This body carries three jaws and the scroll that moves them, on the spindle of a hand-turned indexer, with a 120 mm bar passing through. From the axis and front face, jaws at 0, 120 and 240 degrees slide radially, 40 mm wide, necked to 28 mm between 8 and 24 mm deep, with teeth down to 38.5 mm; a 309 mm scroll of 176 mm bore turns from 33.5 to 51 mm deep with 0.03 mm play, and its bevel teeth reach 57.8 mm; pinions at 60, 180 and 300 degrees lie 70 mm deep, with journals of 45 and 18 mm and, 173 mm from the axis, a groove for an M10 dog-point screw from behind; a cover seats at 94 mm, with three M8 screws on 156 mm at the jaws' angles and a collar of 176.1 mm bore that reaches forward to 51.1 mm; and the 381 mm spindle flange lies at 120 mm, with a 309.6 mm boss 25 mm high and three M16 threads on 350 mm at 90, 210 and 330 degrees. Grip totals 50 kN and cutting torque 400 N m, in coolant; the body must shift 0.2 mm for centring; 150 a year.

Gripping makes the jaws tilt and pry at the ribs that guide them, so I choose ductile iron, which is less apt to crack there than grey. The body is sand cast with its cavity open to the back, then turned, milled and bored.

The jaw ways are 39 mm deep and the cavity's floor lies at 33.5 mm. Each way therefore breaks through by 5.5 mm, and the jaw's teeth reach the scroll. The ways are open at the bore and at the rim, so a cutter can run straight through and the jaws can be wound out for cleaning.

The hub is cast in one with the face and turned to 175.97 mm for the scroll. It also holds the pinions' inner journals. The rim is 35.5 mm thick, which takes their 45 mm journals and the M16 bolts.

The 310 mm cavity fits over the boss with 0.2 mm on each side. Four M20 screws through the rim push on the boss and shift the body until the work runs true.

CAD program (CadQuery, mm):

```python
"""Chuck body."""

from math import cos, radians, sin
import cadquery as cq

PITCH = {6: 1, 8: 1.25, 10: 1.5, 12: 1.75, 16: 2, 20: 2.5, 24: 3, 36: 2}
CORE = {6: 5, 8: 6.8, 10: 8.5, 12: 10.2, 16: 14, 20: 17.5, 36: 34}
M8_THREAD = (8, 16)
M16_SINK, M16_SINK_D = 17, 25
CHUCK_D = 381
BORE_D = 136
CHUCK_L, PINION_CHAMFER, CENTRING_CHAMFER = 120, 2.5, 1.5
JAW_ANGLES = (0, 120, 240)
WAY_W = 40
WAY_DEPTH = 39
WAY_NECK = 28
WAY_RIB = (-24, -8)
CAVITY_D, CAVITY_Z, HUB_D, HUB_BACK = 310, -33.5, 176, -94
BOLT_CIRCLE, BOLT_ANGLE = 350, -30
CENTRING_ANGLE, CENTRING_Z, CENTRING_L = -15, -104, 35
OILERS, OILER_D, OILER_L, FEED_D = ((90, 60), (141, -80)), 8, 9, 4  # radius, angle
LID_CIRCLE = 156
SCROLL_PLAY = 0.03
BEVEL_M = 3.5
SCROLL_TEETH = 70
BEVEL_OUT = BEVEL_M * SCROLL_TEETH / 2
PINION_ANGLE = 60
PINION_Z = -70
PINION_D = 45
PILOT_D = 18
PILOT_R = 74
PINION_GROOVE_R = 173


def polar(r, angle):
    return r * cos(radians(angle)), r * sin(radians(angle))


def ring_of(circle, count, d, depth, start=0, z=0):
    """Cylinders on a bolt circle, upwards from z if depth is positive."""
    return (
        cq.Workplane("XY", origin=(0, 0, z))
        .polarArray(circle / 2, start, 360, count)
        .circle(d / 2)
        .extrude(depth)
    )


def turned(*section):
    """A solid of revolution from its half section, (r, z)."""
    return cq.Workplane("XZ").polyline(section).close().revolve(360, (0, 0, 0), (0, 1, 0))


def radial(z, *section):
    """A solid of revolution about the x direction at height z, (distance from the chuck axis, radius)."""
    return (
        cq.Workplane("XZ", origin=(0, 0, z))
        .polyline(section)
        .close()
        .revolve(360, (0, 0, 0), (1, 0, 0))
    )


def body_section():
    bore_r, hub, rim = BORE_D / 2, (HUB_D - SCROLL_PLAY) / 2, CHUCK_D / 2
    return [(bore_r, HUB_BACK), (hub - 1, HUB_BACK), (hub, HUB_BACK + 1), (hub, CAVITY_Z), (CAVITY_D / 2, CAVITY_Z), (CAVITY_D / 2, -CHUCK_L),
            (rim - 0.5, -CHUCK_L), (rim, 0.5 - CHUCK_L), (rim, -2), (rim - 2, 0), (bore_r + 1, 0), (bore_r, -1)]


def way_section(top):
    """A jaw way with its two guide ribs, (across, z)."""
    w, neck = WAY_W / 2, WAY_NECK / 2
    under, over = WAY_RIB
    side = [(w, -WAY_DEPTH), (w, under), (neck, under), (neck, over), (w, over), (w, top)]
    return side + [(-y, z) for y, z in side[::-1]]


rim = CHUCK_D / 2
body = turned(*body_section())

way = cq.Workplane("YZ", origin=(WAY_W, 0, 0)).polyline(way_section(1)).close().extrude(rim)
for a in JAW_ANGLES:
    body = body.cut(way.rotate((0, 0, 0), (0, 0, 1), a))

pinion = radial(
    PINION_Z,
    (PILOT_R - 1, 0),
    (PILOT_R - 1, PILOT_D / 2),
    (BEVEL_OUT, PILOT_D / 2),
    (BEVEL_OUT, PINION_D / 2),
    (rim - PINION_CHAMFER, PINION_D / 2),
    (rim, PINION_D / 2 + PINION_CHAMFER),
    (rim, 0),
)
for a in JAW_ANGLES:
    body = body.cut(pinion.rotate((0, 0, 0), (0, 0, 1), a + PINION_ANGLE))

body = body.cut(ring_of(BOLT_CIRCLE, 3, 17.5, -CHUCK_L, BOLT_ANGLE))
body = body.cut(ring_of(BOLT_CIRCLE, 3, M16_SINK_D, -M16_SINK, BOLT_ANGLE))

centring = radial(
    CENTRING_Z,
    (rim - CENTRING_L - 5, 0),
    (rim - CENTRING_L - 5, 10),
    (rim - CENTRING_CHAMFER, 10),
    (rim, 10 + CENTRING_CHAMFER),
    (rim, 0),
)
for k in range(4):
    body = body.cut(centring.rotate((0, 0, 0), (0, 0, 1), CENTRING_ANGLE + 90 * k))

body = body.cut(ring_of(2 * PINION_GROOVE_R, 3, 10, CHUCK_L + PINION_Z, PINION_ANGLE, -CHUCK_L))

thread_d, thread_l = M8_THREAD
body = body.cut(ring_of(LID_CIRCLE, 3, thread_d, thread_l, z=HUB_BACK))
body = body.cut(ring_of(LID_CIRCLE, 3, CORE[thread_d], thread_l + 3 * PITCH[thread_d], z=HUB_BACK))

face_oilers = cq.Workplane("XY").pushPoints([polar(r, a) for r, a in OILERS])
body = body.cut(face_oilers.circle(OILER_D / 2).extrude(-(OILER_L + 2)))
face_feeds = cq.Workplane("XY").pushPoints([polar(r, a) for r, a in OILERS])
body = body.cut(face_feeds.circle(FEED_D / 2).extrude(CAVITY_Z))

result = body
```
